A vacuum oven needs a wall between its chamber insulation, which starts 169.5 mm from the cabinet's service side, and the 168 mm wide bay for valves and wiring. Measured back from the cabinet's front and up from its underside, the wall stands on two floor rails at 16.2 up, 50 and 527 back, props the top sheet at 551.8 up, and meets the front sheet at 1.2 and the back panel at 577; hot 19 mm port stubs cross it 446 back, at 156.5, 276.5 and 396.5 up, and shift about 1 mm as they warm. Two heaters behind insulation windows 126 x 294, centred 155 and 315 back, 276.5 up, must be replaceable from the bay, sealed capillaries leave 74 back, 381.5 up, heater leads 235 back, 37 up, a latch keeper pulls the front edge with 70 N, and a terminal block and cables hang on the wall; 600 a year.

The wall stays out of sight and dry, so it is 1 mm galvanised sheet, turret punched and folded, with no paint.

Its foot, front and rear flanges turn 25 mm into the bay, where there is room for screws and nuts. The front flange also carries two clinched M5 nuts for the latch keeper. The top flange turns the other way, 22 mm over the insulation, and lies against the top sheet to prop it.

One hatch of 288 x 296 mm uncovers both heater windows with 1 mm to spare at each edge. The capillaries are sealed to their bulbs, so a 4 mm slit joins their 20 mm hole to the hatch: the bulbs go in through the hatch, and the capillaries are then laid in sideways.

The stub holes are 25 mm. That leaves 3 mm round each hot stub, more than it moves.

Nine small bridges are lanced out of the sheet for cable ties, which saves separate clips.

CAD program (build123d, mm):

```python
"""Partition. Wall between the insulation and the service bay; its top flange props the shell, and its hatch leads to the near heaters and the two bulbs.

x runs back from the cabinet's front, y in from its service side. z = 0 is the bench under the feet, 15 below the cabinet's underside.
"""

from build123d import *

SHEET, COVER = 1.2, 1  # shell, base and door; screwed panels
CAB_D = 577
CAB_H = 553
FOOT_H = 15
BOTTOM, TOP, MID_Z = FOOT_H, FOOT_H + CAB_H, FOOT_H + CAB_H / 2
FLOOR = BOTTOM + SHEET
LIP = 22
PILOT, CLEAR = 3.3, 5  # holes for the 4.2 tapping screws
STUD_D = 4
CLINCH = {4: (5.4, 7.9, 2), 5: (6.4, 8.7, 2), 6: (8.7, 11, 4)}  # thread: hole, body, height
BACK_FLANGE_H = 420
RETURN_ZS = (MID_Z - 110, MID_Z + 110)
RAIL_XS = (50, CAB_D - 50)
RAIL_H = 15
RAIL_TOP = FLOOR + RAIL_H
PARTITION_Y, PARTITION_FLANGE, PARTITION_FRONT_H = 168, 25, 480
PARTITION_SCREW_Y = PARTITION_Y - 15
PARTITION_FRONT_SCREWS = [(PARTITION_SCREW_Y, MID_Z + s * 220) for s in (-1, 1)]
PARTITION_BACK_SCREWS = [(PARTITION_SCREW_Y, z) for z in RETURN_ZS]
KEEPER_SCREWS = [(PARTITION_SCREW_Y, MID_Z + s * 14) for s in (-1, 1)]
FLANGE_X = 24
STUB_X = 422
STUB_D = 19
STUB_ZS = {"vent": -120, "vacuum": 0, "gauge": 120}
HEATER_XS = (131, 291)
SPREADER_W = 120
SPREADER_H = 290
ACCESS_W = SPREADER_W + 6
ACCESS_H = SPREADER_H + 4
HATCH_X, HATCH_W, HATCH_H = FLANGE_X + sum(HEATER_XS) / 2, HEATER_XS[1] - HEATER_XS[0] + ACCESS_W + 2, ACCESS_H + 2  # in the partition
HATCH_STUDS = [(HATCH_X + a * 100, MID_Z + b * (HATCH_H / 2 + 9)) for a, b in ((-1, 1), (1, 1), (0, -1))]
CAPILLARY_X = 50
CAPILLARY_Z = 105
CAPILLARY_SLIT = 4
STRIP_AT = (497, 240)
STRIP_SCREW = 68
PARTITION_EARTH = (420, 60)
LEAD_X = HATCH_X
LEAD_HOLE, CAPILLARY_HOLE = (LEAD_X, 52), (FLANGE_X + CAPILLARY_X, MID_Z + CAPILLARY_Z)
GROMMET_HOLE = 20
LOW_RUN, HIGH_RUN = 100, 490  # the bundles pass under and over the hatch
PARTITION_TIES = {"under": (487, 157, 90), "low rear": (425, LOW_RUN, 0), "low front": (305, LOW_RUN, 0), "cord": (540, 157, 90),
                  "over": (514, 335, 90), "riser": (514, 440, 90), "rear": (450, HIGH_RUN, 0), "middle": (325, HIGH_RUN, 0), "front": (200, HIGH_RUN, 0)}
BRIDGE_L, BRIDGE_W, BRIDGE_H = 20, 5, 3
X = Vector(1, 0, 0)
Z = Vector(0, 0, 1)
CUT = Mode.SUBTRACT
ON_FLOOR = (Align.CENTER, Align.CENTER, Align.MIN)


def at_x(x):
    """The plane across x; its sketch axes are y and z."""
    return Plane.YZ.offset(x)


def at_y(y):
    """The plane across y; its sketch axes are x and z."""
    return Plane.XZ.offset(-y)


def at_z(z):
    return Plane.XY.offset(z)


def folded(plane, line, t=SHEET, r=None):
    """Section of a sheet with square folds of inside radius r: one face follows the line, the metal lies to its left."""
    r, face = r or t, [Vector(p) for p in line]
    lefts = [Z.cross(b - a).normalized() for a, b in zip(face, face[1:])]
    back = [face[0] + lefts[0] * t, *(p + (a + b) * t for p, a, b in zip(face[1:], lefts, lefts[1:])), face[-1] + lefts[-1] * t]
    with BuildSketch(plane) as section:
        Polygon(*face, *reversed(back), align=None)
        for k, (a, b) in enumerate(zip(lefts, lefts[1:]), 1):
            outside, inside = (face[k], back[k]) if a.cross(b).Z > 0 else (back[k], face[k])
            fillet(section.vertices().sort_by_distance(inside)[0], r)
            fillet(section.vertices().sort_by_distance(outside)[0], r + t)
    return section.sketch


def outline(plane, corners):
    """A polygon; a corner with a third number is rounded to that radius."""
    with BuildSketch(plane) as sketch:
        Polygon(*[c[:2] for c in corners], align=None)
        for u, v, r in (c for c in corners if len(c) == 3):
            fillet(sketch.vertices().sort_by_distance((u, v, 0))[0], r)
    return sketch.sketch


def patch(plane, u0, u1, v0, v1):
    return rectangles(plane, [((u0 + u1) / 2, (v0 + v1) / 2)], abs(u1 - u0), abs(v1 - v0))


def rectangles(plane, places, w, h, r=0):
    with BuildSketch(plane) as sketch:
        with Locations(*places):
            RectangleRounded(w, h, r) if r else Rectangle(w, h)
    return sketch.sketch


def holes(plane, places, d, depth=4):
    """Holes square to a plane in the piece being built, that deep to each side."""
    with Locations(plane), Locations(*places):
        Hole(d / 2, depth)


def tie_bridges(plane, ties):
    """Lances a bridge for each cable tie out of the sheet that lies on the plane."""
    arch = [(-BRIDGE_L / 2, 0), (BRIDGE_H - BRIDGE_L / 2, BRIDGE_H), (BRIDGE_L / 2 - BRIDGE_H, BRIDGE_H), (BRIDGE_L / 2, 0)]
    with BuildPart() as bridge:
        extrude(outline(at_y(0), [*arch, *[(u, v + COVER) for u, v in reversed(arch)]]), BRIDGE_W / 2, both=True)
    with Locations(plane), Locations(*[Location((u, v), turn) for u, v, turn in ties.values()]):
        Box(BRIDGE_L, BRIDGE_W, COVER, align=ON_FLOOR, mode=CUT)
        add(bridge)


web, tip, under = PARTITION_Y + COVER, PARTITION_Y - PARTITION_FLANGE, TOP - SHEET - COVER
start, (x, z) = SHEET + 3 * COVER, CAPILLARY_HOLE
with BuildPart() as part:
    extrude(folded(at_x(start), [(tip, RAIL_TOP), (web, RAIL_TOP), (web, under), (web + LIP, under)], COVER), CAB_D - 3 * COVER - start, X)
    extrude(folded(at_z(MID_Z), [(LIP, web), (SHEET, web), (SHEET, tip)], COVER), PARTITION_FRONT_H / 2, both=True)
    extrude(folded(at_z(MID_Z), [(CAB_D, tip), (CAB_D, web), (CAB_D - LIP, web)], COVER), BACK_FLANGE_H / 2, both=True)
    holes(at_y(web), [(FLANGE_X + STUB_X, MID_Z + z) for z in STUB_ZS.values()], STUB_D + 6)
    holes(at_y(web), [LEAD_HOLE, CAPILLARY_HOLE], GROMMET_HOLE)
    extrude(rectangles(at_y(web), [(HATCH_X, MID_Z)], HATCH_W, HATCH_H, GROMMET_HOLE / 2), COVER, mode=CUT)
    extrude(patch(at_y(web), x, HATCH_X, z - CAPILLARY_SLIT / 2, z + CAPILLARY_SLIT / 2), COVER, mode=CUT)
    holes(at_y(web), HATCH_STUDS + [PARTITION_EARTH], STUD_D)
    holes(at_y(web), [(STRIP_AT[0] + s * STRIP_SCREW, STRIP_AT[1]) for s in (-1, 1)], PILOT)
    holes(at_x(SHEET), PARTITION_FRONT_SCREWS, PILOT)
    holes(at_x(SHEET), KEEPER_SCREWS, CLINCH[5][0])
    holes(at_x(CAB_D), PARTITION_BACK_SCREWS, CLINCH[4][0])
    holes(at_z(RAIL_TOP), [(x, PARTITION_SCREW_Y) for x in RAIL_XS], CLEAR)
    tie_bridges(at_y(web), PARTITION_TIES)

result = part.part
```
